Design the insulating carrier inside a surge arrester's replaceable plug; 40,000 a year, -40 to 80 °C.

Datum: centre of the plug's rear face; x forward, y across, z up (mm).
- Varistor stack: x 11.8 to 49.7, y 0.5 to 6.5, z ±17, sealed in poured epoxy. Its 8 × 13 pad, at x 31.5, is soldered to a leaf from the -y side. Its middle electrode's tail runs out rearwards at y 3 to 4, z -8 to 1, to the lower blade.
- Leaf root and blade plate: on a seat at y -2.6, x 2.1 to 10.1, z ±7. Blades leave rearwards at z ±10.
- Slider: 34 wide, y -1.8 to -0.6, front edge at x 26.7. When the solder melts, two springs at z ±16.3 (2.8 N each) drive it 10 forward. A jig holds it during soldering. Its 2.2 rod through the upper spring, at y -3.8, also passes the rear wall, to x -5.5, and works the remote signal.
- Indicator axis: x 43.5, z 13.5.
- Cap: 15.1 × 38 inside, catch windows at x 10 to 13, z ±21; open sight window at z 15.7 to 18.4.
- Coded face in the base: x -2.4, opening y -0.4 to 4.4, 3.2 high. Wrong plugs stop there, 9.6 early.

Varistors and disconnector need separate rooms, so the frame is built on a 1 mm partition with one room on each side. It is moulded in flame-retardant PBT with 30 % glass, which insulates and carries the springs' steady load.

- **Tray:** 6.5 mm deep for the 6 mm stack, so resin can cover it. The notch for the middle electrode's tail opens the rear wall from y 2.9 up, so a pad on the potting jig must shut it until the resin has set, or the resin runs out. The stack lies flat on the floor and closes the 10.2 × 15.2 mm opening through which its pad is soldered.
- **Slider side:** low rails guide the slider, and a rib at x 36.7 stops it after 10 mm, when it covers the joint. The jig's pins stand in two 1.6 mm holes.
- **Seat:** two 1.8 mm pegs locate leaf and blade, and are heat-staked over them.
- **Indicator:** it turns on a moulded 2.4 mm pin.
- **Baffle:** a wall closes the front of this room up to z 10.3. The way to the open window, above it, stays free.
- **Key:** 12 mm long, because it must meet a face 2.4 mm behind the datum 9.6 mm early.
- **Cap:** two sprung arms click into its windows.

The part in build123d (millimetres):

```python
"""Plug frame."""

from build123d import *

WIDTH = 17.5
RIB = 1.2
DRAFT = 0.5
PLAY = 0.15
HALF = WIDTH / 2
REBATE_Z = 20.4
BLADE_Z = 10
BLADE_T = 1
BLADE_Y = (-2, 5.5)
KEY_Y, KEY_H, KEY_L = (0, 4), 2.4, 12                 # a wrong or upturned plug stops with its blades 2 short of the base's contacts
CAP_X = 1
CAP_WALL = 1.2
CAP_ROOM_Z = 19
SNAP_X, SNAP_Y, SNAP_Z, SNAP_BARB = (10, 13), 4, (20, 21), 0.5
VARISTOR_T = 2
FILM = 0.05
PLATE_T = 0.4
TAIL_Z = 1
PARTITION, FRAME_Y, FRAME_Z, REAR_X, POCKET_REAR = 1, 7, 18.3, 2, 10.3
TRAY_END = 51.4
TRAY_WALL = 0.9
BAFFLE_Z = 10.3
JOINT_X = 31.5
JOINT_L = 8
JOINT_W = 13
LEAF_T = 0.4
LEAF_W = 14
STAKES, STAKE_D = [(5.8, -3), (5.8, 3)], 1.8
SLIDER_X, SLIDER_Y, SLIDER_Z, TRIP_STROKE = (13.5, 26.7), (-1.8, -0.6), 17, 10
COCKING, COCKING_D = [(22, -10), (22, 10)], 1.6       # the jig's pins hold the slider here until the joint is soldered
ROD_Y = -3.8
ROD_Z = 16.3
ROD_D = 2.2
PIVOT = (43.5, 13.5)
PIVOT_D = 2.4
OUTER_Y = (PARTITION + PLATE_T) / 2
CENTRE_Y = OUTER_Y + VARISTOR_T + 2 * FILM + (PLATE_T + BLADE_T) / 2
LEAF_Y = -CENTRE_Y + BLADE_T / 2                      # face that lies on the plug blade


def side(y):
    """Sketch plane in x and z; a positive amount extrudes toward -y."""
    return Plane.XZ.offset(-y)


def rect(u0, u1, v0, v1, mode=Mode.ADD):
    return Polygon((u0, v0), (u1, v0), (u1, v1), (u0, v1), mode=mode) if (u1 - u0) * (v1 - v0) > 0 else rect(u1, u0, v0, v1, mode)


def extrude_drafted(part, amount, angle=DRAFT, both=False, mode=Mode.ADD):
    """Extrudes the part's pending sketch with draft: it narrows away from the sketch."""
    plane = part.pending_face_planes[0]
    neutral = Plane(plane.origin, z_dir=plane.z_dir * amount)
    solids = [prism.draft(prism.faces().sort_by(Axis(neutral.origin, neutral.z_dir))[1:-1], neutral, angle)
              for prism in extrude(amount=amount, mode=Mode.PRIVATE).solids()]
    add(solids + [solid.mirror(neutral) for solid in solids if both], mode=mode)


def both(size):
    return -size, size


def tray():
    """The room in the frame in which the varistors are potted."""
    with BuildPart() as room:
        with BuildSketch(side(PARTITION / 2)):
            rect(POCKET_REAR + TRAY_WALL, TRAY_END, *both(FRAME_Z - TRAY_WALL - 0.1))
        extrude_drafted(room, PARTITION / 2 - FRAME_Y, angle=-DRAFT)
    return room.part


staked = True   # pegs as after heat-staking; False gives them straight, as moulded

face, end = PARTITION / 2, TRAY_END + TRAY_WALL
with BuildPart() as frame:
    with BuildSketch(Plane.XZ):                           # partition, with the opening for the thermal joint
        rect(REAR_X - 0.5, end, *both(FRAME_Z))
        with Locations((JOINT_X, 0)):
            Rectangle(JOINT_L + 2.2, JOINT_W + 2.2, mode=Mode.SUBTRACT)
        with Locations(*COCKING):
            Circle(COCKING_D / 2, mode=Mode.SUBTRACT)
    extrude(amount=face, both=True)
    with BuildSketch(Plane.XZ):                           # rear wall and its flange
        rect(0, CAP_X, *both(REBATE_Z))
        rect(CAP_X, REAR_X, *both(CAP_ROOM_Z - 0.1))
    extrude_drafted(frame, HALF - CAP_WALL - 0.1, both=True)
    with BuildSketch(Plane.XZ):                           # snap arms
        for s in (-1, 1):
            Polygon(*[(x, s * z) for x, z in [(0, SNAP_Z[0]), (SNAP_X[1] - 0.5, SNAP_Z[0]), (SNAP_X[1] - 0.5, SNAP_Z[1] - 0.1), (SNAP_X[0] + 0.8, SNAP_Z[1] + 0.1 + SNAP_BARB),
                                              (SNAP_X[0] + 0.1, SNAP_Z[1] + 0.1 + SNAP_BARB), (SNAP_X[0] + 0.1, SNAP_Z[1]), (0, SNAP_Z[1])][::s]])
    extrude_drafted(frame, SNAP_Y, both=True)
    with BuildSketch(side(face)):                         # varistor tray, and a barrier beside the plug blade
        rect(POCKET_REAR, end, *both(FRAME_Z))
        rect(REAR_X - 0.5, POCKET_REAR, BLADE_Z - 2 - RIB, BLADE_Z - 2)
    extrude_drafted(frame, face - FRAME_Y)
    add(tray(), mode=Mode.SUBTRACT)
    with BuildSketch(side(CENTRE_Y - BLADE_T / 2 - 0.1)):   # notch for the centre electrode's tail
        rect(POCKET_REAR - 0.1, POCKET_REAR + 2, 1.7 - BLADE_Z, TAIL_Z + 0.3)
    extrude_drafted(frame, -FRAME_Y, angle=-DRAFT, mode=Mode.SUBTRACT)
    with BuildSketch(side(-face)):                        # barrier beside the centre electrode's blade; baffle between joint and window
        rect(REAR_X - 0.5, POCKET_REAR + 2, 1.5 - BLADE_Z, 1.5 + RIB - BLADE_Z)
        rect(TRAY_END, end, -FRAME_Z, BAFFLE_Z)
    extrude_drafted(frame, FRAME_Y - face)
    with BuildSketch(side(-face)):                        # slider track
        for s in (-1, 1):
            rect(SLIDER_X[0], end, s * (SLIDER_Z + 0.2), s * FRAME_Z)
        rect(TRAY_END, end, *both(FRAME_Z))
    extrude(amount=-SLIDER_Y[0] - face - 0.2)
    with BuildSketch(side(-face)):                        # its stops, and the indicator's pivot
        rect(SLIDER_X[0] - RIB, SLIDER_X[0], *both(LEAF_W / 2))
        rect(SLIDER_X[1] + TRIP_STROKE, SLIDER_X[1] + TRIP_STROKE + RIB, *both(LEAF_W / 2))
        with Locations(PIVOT):
            Circle(PIVOT_D / 2 + 1)
    extrude(amount=-SLIDER_Y[0] - face)
    with BuildSketch(side(SLIDER_Y[0])):
        with Locations(PIVOT):
            Circle(PIVOT_D / 2)
    extrude_drafted(frame, FRAME_Y + SLIDER_Y[0])
    with BuildSketch(side(-face)):                        # seat and stakes for leaf and plug blade
        rect(POCKET_REAR - RIB, POCKET_REAR, *both(LEAF_W / 2))
        with Locations(*STAKES):
            Circle(STAKE_D / 2 + 0.7)
    extrude(amount=-LEAF_Y - LEAF_T - face)
    head_d, head_h, grip = 3, 0.7, LEAF_T + BLADE_T
    with BuildSketch(side(LEAF_Y + LEAF_T)):
        with Locations(*STAKES):
            Circle(STAKE_D / 2)
    extrude(amount=grip + (0 if staked else head_h * (head_d / STAKE_D) ** 2))
    if staked:
        with BuildSketch(side(LEAF_Y - BLADE_T)):
            with Locations(*STAKES):
                Circle(head_d / 2)
        extrude(amount=head_h)
    for s in (-1, 1):                                     # slots for the blades
        with BuildSketch(side(s * (BLADE_Y[1] + 0.1))):
            rect(-1, POCKET_REAR - 0.1, s * (BLADE_Z - 0.6), s * (BLADE_Z + 0.6))
        extrude_drafted(frame, s * WIDTH, angle=-DRAFT, mode=Mode.SUBTRACT)
    with BuildSketch(side(ROD_Y + ROD_D / 2 + PLAY)):     # notch for the signal rod
        rect(-1, REAR_X + 0.1, ROD_Z - ROD_D / 2 - 0.1, ROD_Z + ROD_D / 2 + 0.1)
    extrude_drafted(frame, HALF, angle=-DRAFT, mode=Mode.SUBTRACT)
    with BuildSketch(side(KEY_Y[0])) as key:              # coding key
        rect(-KEY_L, 0.5, *both(KEY_H / 2))
        chamfer(key.vertices().group_by(Axis.X)[0], 0.4)
    extrude_drafted(frame, KEY_Y[0] - KEY_Y[1])

result = frame.part
```
